A pinion moves the rack of a telescopic arm while the whole arm slides sideways along its drive shaft. Distances are along the pinion's axis from the rack's inner face, positive toward the arm's plate.

- Rack: module 1.5, from 0 to 9.5 mm, pitch line 39 mm from the axis, up to 550 N.
- Drive shaft: hexagon bar, 15.875 mm across flats, passing right through and sliding under load.
- Bearings: two 6805 (25 × 37 × 7 mm), at 10.5 to 17.5 and 30.5 to 37.5 mm, pressed on from the far end.
- Belt pulley: bore 30 mm, from −38 to 0 mm, with a key 8 mm wide and 25 mm long. It passes the full torque to a second pinion.
- 240 a year.

Teeth, bearing seats and pulley seat must run true to each other, so they are one piece, turned from 42CrMo4 bar and then hobbed. The steel is stronger than usual shaft steel because the walls are thin.

A pitch radius of 39 mm at module 1.5 gives 52 teeth, 9.5 mm wide like the rack. The pulley seat is 30 mm, the bearing seat 25 mm. A 28.6 mm collar beside the teeth stops the first bearing, and a circlip groove behind the second holds the set.

The hexagon bore is broached 0.15 mm over the shaft. It guides over 41.5 mm; the rest is opened to 19 mm, which clears the shaft's corners, shortens the broaching and leaves 3 mm of wall under the bearings. The pulley's key seat lies over a flat of the hexagon, where 3 mm remain under it; over a corner it would be 1.7 mm. The torque is 550 × 0.039 = 21.5 N m.

CAD program (CadQuery, mm):

```python
"""Rack pinion."""

import math
import cadquery as cq

PL6 = 9.53
HUB_KEY = (8, 25, 4)  # DIN 6885 A: width, length, depth in the shaft
BACKLASH = 0.12
MID_A = 22
MID_HALF = 13
FIN = 4
HEX = 15.875
HEX_PLAY = 0.15
RACK_M = 1.5
RACK_PINION_N = 52
RACK_T = PL6
RACK_A = MID_A + MID_HALF - FIN - RACK_T
SLEEVE_D, SLEEVE_SEAT, SLEEVE_A, SLEEVE_COLLAR, SLEEVE_RELIEF, SLEEVE_KEY_A, CLIP = 25, 30, (-17, 62.5), 28.6, (19, 38), -1, (23.9, 1.3)
HOUSING_A = (32, 59)


def gear(module, teeth, z, thickness):
    """Involute teeth, 20 degrees, with a tooth on +X."""
    pitch = module * teeth / 2
    base, tip, root = pitch * math.cos(math.radians(20)), pitch + module, pitch - 1.25 * module

    def roll(r):
        a = math.acos(min(base / r, 1))
        return math.tan(a) - a

    def half(r):
        return (math.pi * module - BACKLASH) / (4 * pitch) + roll(pitch) - roll(r)

    def point(r, a):
        return (r * math.cos(a), r * math.sin(a))

    section = cq.Workplane("XY", origin=(0, 0, z))
    for k in range(teeth):
        a = k * math.tau / teeth
        rise, fall = ([point(r, a + s * half(r)) for r in (root, pitch, tip)] for s in (-1, 1))
        section = section.lineTo(*rise[0]) if k else section.moveTo(*rise[0])
        section = section.threePointArc(rise[1], rise[2]).lineTo(*fall[2]).threePointArc(fall[1], fall[0])
    return section.close().extrude(thickness)


CLIP_A = HOUSING_A[1]


def make_rack_pinion():
    """Runs in the arm's bearings, slides on the hexagon shaft, and carries the belt pulley, whose key lies over a flat of the hexagon.
    The rack's inner face lies at z = 21.47, and +Z points toward the arm's plate."""
    (start, end), r, big = SLEEVE_A, SLEEVE_D / 2, SLEEVE_SEAT / 2
    sleeve = (
        cq.Workplane("XZ")
        .polyline([(0, start), (big - 0.5, start), (big, start + 0.5), (big, RACK_A), (SLEEVE_COLLAR / 2, RACK_A), (SLEEVE_COLLAR / 2, HOUSING_A[0]), (r, HOUSING_A[0]), (r, CLIP_A),
                   (CLIP[0] / 2, CLIP_A), (CLIP[0] / 2, CLIP_A + CLIP[1]), (r, CLIP_A + CLIP[1]), (r, end - 0.5), (r - 0.5, end), (0, end)])
        .close()
        .revolve(360, (0, 0), (0, 1))
    )
    hexagon = (
        cq.Workplane("XY", origin=(0, 0, start))
        .polygon(6, (HEX + HEX_PLAY) / math.cos(math.pi / 6))
        .extrude(end - start)
    )
    relief_d, relief_depth = SLEEVE_RELIEF
    relief = cq.Workplane("XY", origin=(0, 0, end)).circle(relief_d / 2).extrude(-relief_depth)
    w, length, depth = HUB_KEY
    keyway = (
        cq.Workplane(cq.Plane(origin=(0, big - depth, SLEEVE_KEY_A), xDir=(0, 0, 1), normal=(0, 1, 0)))
        .slot2D(length, w)
        .extrude(w)
    )
    return (
        sleeve
        .union(gear(RACK_M, RACK_PINION_N, RACK_A, RACK_T))
        .cut(hexagon)
        .cut(relief)
        .cut(keyway)
    )


result = make_rack_pinion()
```
